Twelve hinge arms hold the control surfaces of each aircraft, and every one needs an anchor behind the skin: 720 a year.

The arm comes through a 6 mm plywood spar. Its tab is 6 thick and 10 high, and reaches 11 beyond the spar's front face. An M3 thread runs through the tab's height, 6 from that face. The arm's foot bears on the spar's rear face, so the spar takes any push; your part takes the pull, up to 230 N at the worst hinge. The skins leave at least 25 of height here. Once they are closed, the only access is a 7 mm hole in the lower skin, in line with the thread, and the surface must still come off for service.

The arm must slide in after the skins are closed and be held by one screw from below, so I make a small box that is bonded to the spar beforehand. It is 12 deep, 16 high and 18 wide, with a passage of 6.4 x 10.4 for the tab.

The extra 0.4 of height lies above the tab. The screw then pulls the tab down onto the floor of the passage and takes out the play. Its hole is a plain 3.4, because the thread is in the arm.

The pull of 230 N goes from the screw into the 3 mm floor: 230 / (3 x 3) = 26 MPa, which PA12 bears. The same pull presses the block against the spar's front face. Over the glued 220 mm² or so that makes 1 MPa on average, and the glue has only to keep the block in place.

I print it from nylon powder. The passage needs no supports, hundreds fit in one build, and a mould for so small a yearly number would stand idle.

The part in CadQuery (millimetres):

```python
"""Hinge block. x points forward from the spar and y up; the origin lies on the screw's axis, at the tab's mid-height."""

import cadquery as cq

PLAY = 0.2  # on each side of the tab; twice that above it
CLEAR = {3: 3.4, 4: 4.5, 5: 5.5, 6: 6.6, 8: 9}  # ISO 273 medium
HINGE_T = 6
HINGE_TAB = 10
HINGE_BLOCK = (12, 16, 18)

slot = (
    cq.Workplane("XY")
    .box(HINGE_BLOCK[0] + 6, HINGE_TAB + 2 * PLAY, HINGE_T + 2 * PLAY)
    .translate((0, PLAY, 0))
)
screw = cq.Workplane("XZ").circle(CLEAR[3] / 2).extrude(HINGE_TAB)

result = cq.Workplane("XY").box(*HINGE_BLOCK).cut(slot).cut(screw)
```
